A drive unit steers about this column's axis, slides up and down with it and hangs from it. Datum: the rocking pin's axis, which crosses the column; z up.
- Pin: 12 mm, along y, held by an M6 set screw. Flanges of its bushes stand at y ±16.
- Stops beside the foot, at x ±23.4 or more, from z -46 to -26, end a rock of 3°.
- Two bushes of 35 mm bore guide the column. The lower one's end is at z 37 with the column down; travel must end 22 mm higher.
- Lifting disc: bore 30.2, underside at z 128.5. A slotted nut M30 × 1.5, 7 mm high, sits on it at z 135.5.
- Spring: 20 mm outside, 900 N, standing inside the column at z 39.
- Loads: 340 N of pull, 68 mm below the pin; 1,060 N up under the disc, 41 mm off centre.
- 600 a year.

The foot, the guide and the thread share one axis, so I turn the column from C45 bar in one piece. The journal is induction hardened and ground to 34.96 mm, because it slides in the bushes all its life. An undercut at its lower end gives the grinding wheel room to run out.

The foot is 48 mm round, milled to 31.8 mm between the bush flanges and 44 mm between the stops. Its top at z 15 meets the lower bush after exactly 22 mm of travel, so no separate stop is needed.

A 21 mm bore takes the spring and leaves a 7 mm wall in the journal. The weakest place is the thread's relief, 27.8 mm outside and 21 inside. The off-centre lift gives it at most 1,060 × 41 / 1,422 = 31 MPa, plus 4 from the direct force. That leaves ample reserve, so the sizes follow the spring and the bought bushes, not strength.

CAD program (build123d, mm):

```python
"""Column. Its z = 0 lies 68 below the rocking pin's axis."""

import math
from build123d import *

ON_Z = (Align.CENTER, Align.CENTER, Align.MIN)
LEAD = 0.5
CHAMFER = 1
COLUMN_D, COLUMN_PLAY = 35, 0.04  # f7 in the bush
FOOT_D, FOOT_Z, FOOT_FLAT, FOOT_SIDE = 48, (22, 83), 15.9, 22  # flats toward the pin's bushes and toward the stops beside the foot
PIN_D = 12
PIN_Z = 68
DISC_T = 9
DISC_Z = 196.5
DISC_RECESS = (52, 2)  # the nut lies in it
THREAD_D = 30
RELIEF_W = 3
THREAD_RELIEF = 1.1
UNDERCUT = 0.6
ROUND_NUT_H = 7
NUT_Z = DISC_Z + DISC_T - DISC_RECESS[1]
COLUMN_TOP = NUT_Z + ROUND_NUT_H
POCKET_D, POCKET_Z = 21, 107


def near(sketch, *points):
    """The corners of a sketch at these points."""
    return [min(sketch.vertices(), key=lambda v: math.dist((v.X, v.Y), p)) for p in points]


def half_section(points):
    """A face of (radius, z) points to revolve; a third number rounds that corner."""
    with BuildSketch() as section:
        Polygon(*[p[:2] for p in points], align=None)
        for p in points:
            if len(p) > 2:
                fillet(near(section, p[:2]), p[2])
    return Plane.XZ * section.sketch


def facing(origin, way):
    """A place whose z points that way."""
    return Location(Plane(origin, z_dir=way))


JOURNAL = (COLUMN_D - COLUMN_PLAY) / 2
RELIEF_Z = NUT_Z - RELIEF_W - 1

foot, neck = FOOT_D / 2, THREAD_D / 2
with BuildPart() as column:
    revolve(half_section([(0, FOOT_Z[0]), (foot - CHAMFER, FOOT_Z[0]), (foot, FOOT_Z[0] + CHAMFER), (foot, FOOT_Z[1]), (JOURNAL - UNDERCUT, FOOT_Z[1]), (JOURNAL - UNDERCUT, FOOT_Z[1] + RELIEF_W), (JOURNAL, FOOT_Z[1] + RELIEF_W),
                          (JOURNAL, DISC_Z - LEAD), (JOURNAL - LEAD, DISC_Z), (neck, DISC_Z), (neck, RELIEF_Z), (neck - THREAD_RELIEF, RELIEF_Z), (neck - THREAD_RELIEF, RELIEF_Z + RELIEF_W), (neck, RELIEF_Z + RELIEF_W),
                          (neck, COLUMN_TOP - CHAMFER), (neck - CHAMFER, COLUMN_TOP), (POCKET_D / 2, COLUMN_TOP), (POCKET_D / 2, POCKET_Z), (0, POCKET_Z)]), Axis.Z)
    with BuildSketch(Plane.XY.offset(FOOT_Z[0])):
        Circle(FOOT_D)
        Rectangle(2 * FOOT_SIDE, 2 * FOOT_FLAT, mode=Mode.SUBTRACT)
    extrude(amount=FOOT_Z[1] - FOOT_Z[0], mode=Mode.SUBTRACT)
    with Locations(facing((0, 0, PIN_Z), (0, 1, 0))):
        Hole(PIN_D / 2)
    with Locations(facing((0, 0, PIN_Z), (1, 0, 0))):
        Cylinder(6 / 2, FOOT_SIDE, align=ON_Z, mode=Mode.SUBTRACT)  # M6 set screw on the pin

result = column.part
```
